Design the air chamber that raises a soft arm worn on a belt. It must give at least 8 N m at 50 kPa, and stand 60. Distances are from the middle of the shoulder's hinge line. The chamber sits in the wedge between an upright flap and the upper arm's heel, which meet near that line; the flap's face stands 2 mm behind it. The wedge is 52° in the normal pose, closes to 2° with the arm down and opens to 127° with it up. The flap runs to 88 mm below the hinge, from 45 mm on the wearer's right to 23 on the left, and a stiff plate backs it. About 5% of the chamber's push misses the heel. Air enters through a 6 mm hole, 25 mm down and 5 to the right, in a wall 6.8 mm thick, by a port with a 4 mm stem. Yearly need: 20.

Torque is pressure times the section in the wedge times its distance from the hinge. The creases run from 8 to 84 mm from the hinge and are 60 mm wide, with squared corners. That gives about 4,100 mm² at 46 mm. Less 5%, 50 kPa yields 8.9 N m against the 8 asked.

The pouch is centred 11 mm to the wearer's right, on the middle of the flap.

A plain bag couldn't both close to 2° and open to 127°, so the chamber is a fan of four folds, each 13° in the normal pose. The bellies between creases swell to 64 mm wide and 90 mm from the hinge. The inner edge stays at 8 mm throughout, where little length changes.

A blank cut to the fan's outline in the normal pose couldn't open to 127°: its outer edge would hold about 95 mm of cloth, and the arc at 84 mm needs 186. So the blank is cut 110 mm longer than that outline along the outer edge (84 mm times 75°), falling to 10 mm along the inner one and shared evenly by the four folds. Its outer edge then holds about 205 mm, 19 more than the arc needs. The added cloth lies slack in the folds until the arm rises; the program gives its length for the blank, and draws the pouch without it.

It is one sheet of 0.3 mm TPU-coated nylon, cut flat, folded and then heat sealed. Its neck passes through the wall and ends 1 mm behind it, for a port glued in from the back.

CAD program (build123d, mm):

```python
"""Lifting pouch."""

import math
from itertools import accumulate
from build123d import *

CLOTH, HEAVY = 0.3, 0.8  # 200 denier nylon, coated with TPU on both faces, 270 g/m2; the flap's 720 g/m2 cloth
GLUE = 0.05
HINGE_OUT = 2
HEEL_SLOPE = 38
LIFT_AT, LIFT_FOLDS = -11, 4  # the lifting pouch lies under the upper arm
LIFT_CREASE, LIFT_BELLY = (8, 84, 30), (8, 90, 32)  # its inner and outer edge from the hinge, and its half width
SHOULDER_UP = 75  # the arm rises so far from the pose drawn here
# The blank is cut longer than the drawn outline by this much along its inner and its outer edge, shared evenly by the
# folds, so that they can open. The pouch is drawn without this slack
LIFT_SLACK = [edge * math.radians(SHOULDER_UP) for edge in LIFT_CREASE[:2]]
ROOT_SPOUTS = ((13, 12), (-5, -25))  # necks through flap, belt and plate, as (to the wearer's left, up) from the hinge; the second is this pouch's
BELT = 1  # two plies of coated 500 denier nylon, 700 g/m2 together
PLATE = 5
TUBE = 4


def eased(table, steps=2):
    """So many rows for each step of a table, on curves that pass through its numbers and never overshoot them."""
    rates = [[b - a for a, b in zip(*pair)] for pair in zip(table, table[1:])]
    slopes = [rates[0], *([2 * p * q / (p + q) if p * q > 0 else 0 for p, q in zip(*pair)] for pair in zip(rates, rates[1:])), rates[-1]]
    return [*([a + t * t * (3 - 2 * t) * rate + t * (1 - t) * ((1 - t) * p - t * q) for a, rate, p, q in zip(*step)]
              for step in zip(table, rates, slopes, slopes[1:]) for t in (k / steps for k in range(steps))), table[-1]]


def oval(wide, high, full=2, count=16):
    """Points round an oval of these half sizes: full is 2 for an ellipse, and more for a squarer one."""
    turns = [k * math.tau / count for k in range(count)]
    reach = [(abs(math.cos(t)) ** full + abs(math.sin(t)) ** full) ** (-1 / full) for t in turns]
    return [(wide * r * math.cos(t), high * r * math.sin(t)) for t, r in zip(turns, reach)]


def inward(points):
    """At each point of a closed outline, the way into it."""
    ring = [Vector(p) for p in points]
    hand = math.copysign(1, sum(a.cross(b).Z for a, b in zip(ring, ring[1:] + ring[:1])))
    return [Vector(0, 0, hand).cross(after - before).normalized() for before, after in zip(ring[-1:] + ring, ring[1:] + ring[:1])]


def section(place, points):
    """A smooth outline through points."""
    ring = Edge.make_spline([Vector(p) for p in points], periodic=True, parameters=list(range(len(points) + 1)))
    return Face(Wire([ring])).moved(place)


def closer(rows):
    """Rows (place, outline) with one more between each two: a loft through few and uneven sections bulges."""
    table = [[*plane.origin, *plane.x_dir, *plane.y_dir, *(n for p in points for n in p)] for plane, points in ((Plane(place), points) for place, points in rows)]
    return [(Plane(row[:3], row[3:6], Vector(row[3:6]).cross(Vector(row[6:9]))), list(zip(row[9::2], row[10::2]))) for row in eased(table, min(len(rows) - 1, 2))]


def puffed(rows, inset, creases=(), laps=()):
    """A pouch's body through rows (place, outline), less inset all round. It kinks at the rows numbered in creases.
    At those in laps it fits another pouch; an end that is not among them is shut."""
    breaks = [0, *creases, len(rows) - 1]
    runs = [closer(rows[first:last + 1]) for first, last in zip(breaks, breaks[1:])]
    rows, starts = [runs[0][0], *(row for run in runs for row in run[1:])], [0, *accumulate(len(run) - 1 for run in runs)]
    fitted, faces = [start for start, k in zip(starts, breaks) if k in laps or k - breaks[-1] - 1 in laps], []
    for k, (plane, points) in enumerate(rows):
        near, outline = [rows[n] for n in (k - 1, k + 1) if 0 <= n < len(rows)], []
        for j, (p, way) in enumerate(zip(points, inward(points))):
            steps = [plane.to_local_coords(other.from_local_coords(ring[j])) - Vector(p) for other, ring in near]
            slant = sum(min(math.hypot(1, step.dot(way) / step.Z), 2.5) for step in steps) / len(steps)
            outline.append(Vector(p) + way * inset * (1 if k in fitted else slant))
        faces.append(section(plane.offset(0 if k in fitted or len(near) == 2 else math.copysign(inset, steps[0].Z)).location, outline))
    sides = [Shell.make_loft([face.wire() for face in faces[first:last + 1]]).face() for first, last in zip(starts, starts[1:])]
    return Solid(Shell([faces[0], *sides, faces[-1]]))


def spout(mouth, length, inset):
    """A filling neck that opens at mouth, toward its z."""
    return Solid.make_cylinder((TUBE + GLUE) / 2 + CLOTH - inset, length, Plane(mouth).offset(-length))


ROOT_MOUTHS = [Pos(x, HINGE_OUT + HEAVY + BELT + PLATE + 1, z) * Rot(X=-90) for x, z in ROOT_SPOUTS]
ROOT_SPOUT = HEAVY + BELT + PLATE + 3


def lift_rows():
    """A fan of folds from the root flap to the upper arm's heel."""
    rows = []
    for k in range(2 * LIFT_FOLDS + 1):
        share, (inner, outer, wide) = k / (2 * LIFT_FOLDS), LIFT_BELLY if k % 2 else LIFT_CREASE
        place = Rot(X=90 - share * (90 - HEEL_SLOPE)) * Pos(LIFT_AT, -(inner + outer) / 2, (share - 1) * HINGE_OUT)
        rows.append((place, oval(wide, (outer - inner) / 2, 3.5)))
    return rows


LIFT_ROWS = lift_rows()


def lifting_pouch(inset):
    with BuildPart() as body:
        add(puffed(LIFT_ROWS, inset, creases=range(2, 2 * LIFT_FOLDS, 2)))
        add(spout(ROOT_MOUTHS[1], ROOT_SPOUT, inset))
    return body.part


body = lifting_pouch

with BuildPart() as part:
    add(body(0), clean=False)
    add(body(CLOTH), mode=Mode.SUBTRACT, clean=False)

result = part.part
```
